Owners will tug a pool robot by its cable with up to 100 N, and the sealing gland must not feel it. Design the grip that holds the sheath just inside the housing. If it needs more than one piece, make them alike.

The cable is 10 mm in diameter with a foamed sheath and leaves upward. Datum: the cable's axis at the ceiling of a small chamber. The ceiling has a 20 mm hole for the cable and can take the pull around it. The chamber is 31 x 22 mm and 14.7 mm deep, open below, and the sheath ends 11 mm below the ceiling. Screws in our plastic parts are 3.5 x 13.

The space is dry and warm, about 60 °C. It is fitted by hand before the housing is closed. We build 20,000 robots a year.

The grip is split along the cable, and each half has one screw boss and one clearance hole, so two like halves screw together from opposite sides. One mould makes both.

Glass-filled PP is stiffer at 60 °C than plain PP, so the grip relaxes less. The seat is 9.4 mm across on the 10 mm sheath, and two ring-shaped teeth bite 0.5 mm deeper. A slit of 0.8 mm between the halves makes sure that the screws squeeze the cable and not plastic on plastic.

Each half is 29 mm long and 10 mm high. The ends reach 4.5 mm past the ceiling's 20 mm hole, and there the pull goes into the housing. The 10 mm height stands along the pull, so the 3 mm plates are loaded edgewise. How well the teeth hold a foamed sheath has to be tested at 100 N.

The part in CadQuery (millimetres):

```python
"""Cable clamp. One of two like halves that are screwed together on the sheath, so that the gland only seals.

The origin is on the cable's axis at the clamp's half height, 5 below the chamber's ceiling; Z points up."""

import cadquery as cq

CLAMP_L, CLAMP_H, CLAMP_T, CLAMP_BOSS, CLAMP_SLIT, CLAMP_SCREW = 29, 10, 3, 10, 0.8, 10.5
CABLE_D = 10


def post(d, x, start, end, draft=0.6):
    """A round boss or pin along Y, d across at start, that narrows toward end."""
    return cq.Workplane("ZX", origin=(x, start, 0)).circle(d / 2).extrude(end - start, taper=draft)


def slab(length, width, start, end, draft=0.6, corner=2):
    """A rounded rectangle at Y = start that narrows toward end."""
    outline = cq.Sketch().rect(width, length).vertices().fillet(corner)
    return cq.Workplane("ZX", origin=(0, start, 0)).placeSketch(outline).extrude(end - start, taper=draft)


seat, face, half = CABLE_D / 2 - 0.3, CLAMP_SLIT / 2, CLAMP_H / 2
teeth = [point for z in (-2.5, 2.5) for point in ((seat, z - 1), (seat - 0.5, z), (seat, z + 1))]
bore = (
    cq.Workplane("XZ")
    .polyline([(0, -half), (seat, -half), *teeth, (seat, half), (0, half)])
    .close()
    .revolve(360, (0, 0, 0), (0, 1, 0))
)

clamp = (
    cq.Workplane("XY")
    .box(CLAMP_L, CLAMP_T, CLAMP_H)
    .translate((0, face + CLAMP_T / 2, 0))
    .union(cq.Workplane("XY").circle(seat + 2.5).extrude(half, both=True))
    .intersect(slab(CLAMP_L, CLAMP_H, face, CLAMP_BOSS, 0.6, 2))
    .union(post(7.4, -CLAMP_SCREW, face, CLAMP_BOSS, 0.6))
    .cut(post(2.9, -CLAMP_SCREW, face, CLAMP_BOSS, 0.5))
    .cut(post(3.8, CLAMP_SCREW, face, face + CLAMP_T, 0))
    .cut(bore)
)

result = clamp
```
